A drone's rotor boom, a tube 50 mm across, hangs under its wing from two of these, four per aircraft and 240 a year. From the tube's axis, the wing's rib has a level seat 46 mm up, through which an M8 bolt comes down and reaches 15 mm below the seat; a thin fairing round the boom, 66 mm wide outside, 32.5 above the axis and 33 below, with a 1 mm wall and a 40 mm hole round each bolt, needs something to be bonded to here. With one rotor at full thrust and the other idle, a saddle is pushed up with 2.2 kN or pulled down with 1.6 kN, and the tube must neither slide nor turn in it.

The boom stays in its saddles while the bolts come out in the field, so I bond the tube in a closed ring and give the bolt a thread. The ring is milled from 6061, 26 mm long, with a 50.4 mm bore that leaves room for glue and chamfered ends that let the tube in. At 2.2 kN the tube bears with only 2,200 / (50 x 26) = 1.7 MPa.

A post 20 mm wide rises to the rib's seat. It has almost 21 mm of metal over the bore, so all 15 mm of the bolt find thread, with 6 mm of wall on either side.

Top and bottom follow the inside of the fairing and give it a bonding face. The sides are cut flat at 60 mm, which leaves 4.8 mm beside the bore. A 4.1 mm hole in one side takes a pin into the tube's wall, which sets its angle and place while the glue cures.

CAD program (build123d, mm):

```python
"""Saddle. Its origin lies on the tube's axis at half the saddle's length; x runs across, y up and z forward along the tube.
BOOM_Z and SADDLE_TOP are heights over the ground on which the aircraft stands; SADDLE_Y and the fairing's rows count aft from its nose."""

import math
from bisect import bisect
from functools import cache
from build123d import *

BOND, LEAD_IN = 0.08, 0.6  # glue line under the fairing; chamfer at both ends of the bore
RAW_PLAY = 0.4
FOIL_WALL = 1


def sin(angle):
    return math.sin(math.radians(angle))


def cos(angle):
    return math.cos(math.radians(angle))


BOOM_Z = 574
BOOM_D = 50
FAIRING_LEAN = 0.035
FAIRING_ROWS = ((366, 0, 0, 0, 0.9), (376, 37, 19, 14, 0.9), (404, 63, 32, 30, 0.9), (440, 69, 33, 32, 0.9), (490, 61, 33, 32, 0.88), (580, 36, 32, 30, 0.7),
                (700, 31, 30, 30, 0.6), (900, 31, 31, 30, 0.56), (990, 33, 42, 32, 0.55), (1060, 33, 56, 33, 0.55), (1150, 33, 32.5, 33, 0.55), (1350, 33, 32.5, 33, 0.55),
                (1540, 33, 32.5, 33, 0.55), (1640, 33, 37, 32, 0.55), (1760, 31, 31, 30, 0.58), (1900, 32, 30, 30, 0.62), (1990, 40, 32, 31, 0.74), (2070, 60, 33, 32, 0.88),
                (2112, 64, 33, 32, 0.9), (2154, 60, 33, 32, 0.88), (2250, 34, 30, 30, 0.66), (2330, 29, 29, 29, 0.55), (2400, 29, 29, 29, 0.55))  # y, half width, above, below, fullness
SADDLE_Y = (1202, 1478)
CLOCK_PIN = (4, 8)
SADDLE_TOP = 620
SADDLE_POST = 20
SADDLE_LENGTH = 26
SADDLE_WIDTH = 60


def between(rows, at):
    """The row at that place, on curves that pass through the given rows and never overshoot them."""
    k = min(max(bisect([row[0] for row in rows], at) - 1, 0), len(rows) - 2)
    a, b = rows[k], rows[k + 1]

    def slope(i, j):
        p, q = ((rows[n + 1][j] - rows[n][j]) / (rows[n + 1][0] - rows[n][0]) for n in (max(i - 1, 0), min(i, len(rows) - 2)))
        return 2 * p * q / (p + q) if p * q > 0 else 0

    h = b[0] - a[0]
    t = (at - a[0]) / h
    return [(1 + 2 * t) * (1 - t) ** 2 * a[j] + t * (1 - t) ** 2 * h * slope(k, j) + t * t * (3 - 2 * t) * b[j] + t * t * (t - 1) * h * slope(k + 1, j)
            for j in range(1, len(a))]


@cache
def blunt(rows):
    """Rows against the root of the distance from the first, which rounds a nose."""
    return tuple((math.sqrt(row[0] - rows[0][0]), *row[1:]) for row in rows)


def along(rows, y):
    return between(blunt(rows), math.sqrt(max(y - rows[0][0], 1e-4)))


def bezier(points, t):
    while len(points) > 1:
        points = [a + (b - a) * t for a, b in zip(points, points[1:])]
    return points[0]


def spline(points):
    return Edge.make_spline([Vector(p) for p in points], parameters=list(range(len(points))))


def closed(curves, *corners):
    """A wire of splines through each list of points in turn, joined and closed by lines over the corners."""
    edges, way = [spline(c) for c in curves], []
    for a, b in zip(curves, curves[1:]):
        way += [(a[-1], b[0])]
    back = [curves[-1][-1], *corners, curves[0][0]]
    way += list(zip(back, back[1:]))
    return Wire(edges + [Edge.make_line(p, q) for p, q in way if (Vector(p) - Vector(q)).length > 1e-6])


def fairing_top_form(y):
    half, above, _, full = along(FAIRING_ROWS, y)
    return half, BOOM_Z, above, FAIRING_LEAN, full, full


def fairing_bottom_form(y):
    half, _, below, full = along(FAIRING_ROWS, y)
    return half, BOOM_Z, -below, FAIRING_LEAN, min(full, 0.58), min(full, 0.58)


def under(form, y, k, depth):
    """The point at depth under a form's skin, and the outward normal there; k runs from 0 at the edge to 1 at the crown."""
    def skin(y, k):
        half, edge, high, lean, rise, crown = form(y)
        frame = [complex(half, 0), complex(half * (1 - lean), high * rise), complex(half * crown, high), complex(0, high)]
        return bezier(frame, max(k, 0)) + 3 * min(k, 0) * (frame[1] - frame[0]) + edge * 1j

    p, step = skin(y, k), 1e-3
    run, turn = (skin(y + step, k) - p) / step, skin(y, k + step) - skin(y, k - step)
    normal = (turn.imag, run.imag * turn.real - run.real * turn.imag, -turn.real)
    size = math.copysign(math.hypot(*normal), form(y)[2])
    normal = tuple(n / size for n in normal)
    return tuple(v - depth * n for v, n in zip((p.real, y, p.imag), normal)), normal


def on_station(form, frame, station, k, depth):
    """Where the line k, at depth under the skin, crosses the frame's plane y = station."""
    origin, ahead = tuple(frame.origin), tuple(frame.y_dir)
    y = origin[1] + station
    for _ in range(80):
        point = under(form, y, k, depth)[0]
        miss = station - sum((p - o) * a for p, o, a in zip(point, origin, ahead))
        if abs(miss) < 1e-4:
            break
        y += miss
    return point


def arch(form, y, t, depth, first=0.0):
    """x, z along the arch that a plate from y to y + t can have at depth under the skin."""
    half = []
    for k in evenly(first, 1, 14):
        x, middle, z = on_station(form, Plane.XY, y + t / 2, k, depth)
        nx, ny, nz = under(form, middle, k, depth)[1]
        back = abs(ny) * t / 2 / (nx * nx + nz * nz)
        half.append((x - nx * back, z - nz * back, 0))
    return half + [(-x, z, 0) for x, z, _ in half[-2::-1]]


def evenly(first, last, count):
    return tuple(first + (last - first) * k / count for k in range(count + 1))


def rod(start, way, d, length):
    """A cylinder from start along way: a drill's hole, or a boss."""
    return Solid.make_cylinder(d / 2, length, Plane(start, z_dir=way))


def drill(holes):
    """Takes holes (start, way, diameter, depth) out of the part in hand."""
    add([rod(*hole[:4]) for hole in holes], mode=Mode.SUBTRACT)


def tapped(start, way, d, depth, thread=None):
    return start, way, d, depth, {"tap": d, "tap_depth": thread or depth}


def pin_hole(y, start, angle=0, d=CLOCK_PIN[0] + 0.1):
    return (start * cos(angle), start * sin(angle), y), (-cos(angle), -sin(angle), 0), d, 10


def lead_in(part):
    """Chamfers both ends of the bore that the boom goes through."""
    chamfer([edge for edge in part.edges().filter_by(GeomType.CIRCLE) if abs(2 * edge.radius - BOOM_D - RAW_PLAY) < 0.01], LEAD_IN)


def saddle_outline():
    halves = [[(x, z - BOOM_Z, 0) for x, z, _ in arch(form, SADDLE_Y[0], 0, FOIL_WALL + BOND, 0.02)] for form in (fairing_top_form, fairing_bottom_form)]
    face = Face(closed([halves[0], halves[1][::-1]]))
    with BuildSketch() as outline:
        add(face)
        Rectangle(SADDLE_WIDTH, 2 * SADDLE_WIDTH, mode=Mode.INTERSECT)
        Rectangle(SADDLE_POST, SADDLE_TOP - BOOM_Z, align=(Align.CENTER, Align.MIN))
        fillet([v for v in outline.vertices() if abs(abs(v.X) - SADDLE_POST / 2) < 0.01 and v.Y < SADDLE_TOP - BOOM_Z - 1], 5)
        Circle((BOOM_D + RAW_PLAY) / 2, mode=Mode.SUBTRACT)
    return outline.sketch


def saddle_holes():
    return [pin_hole(0, SADDLE_WIDTH / 2), tapped((0, SADDLE_TOP - BOOM_Z, 0), (0, -1, 0), 8, 26, 24)]


@cache
def make_saddle():
    with BuildPart() as saddle:
        extrude(saddle_outline(), SADDLE_LENGTH / 2, both=True)
        lead_in(saddle)
        drill(saddle_holes())
    return saddle.part


result = make_saddle()
```
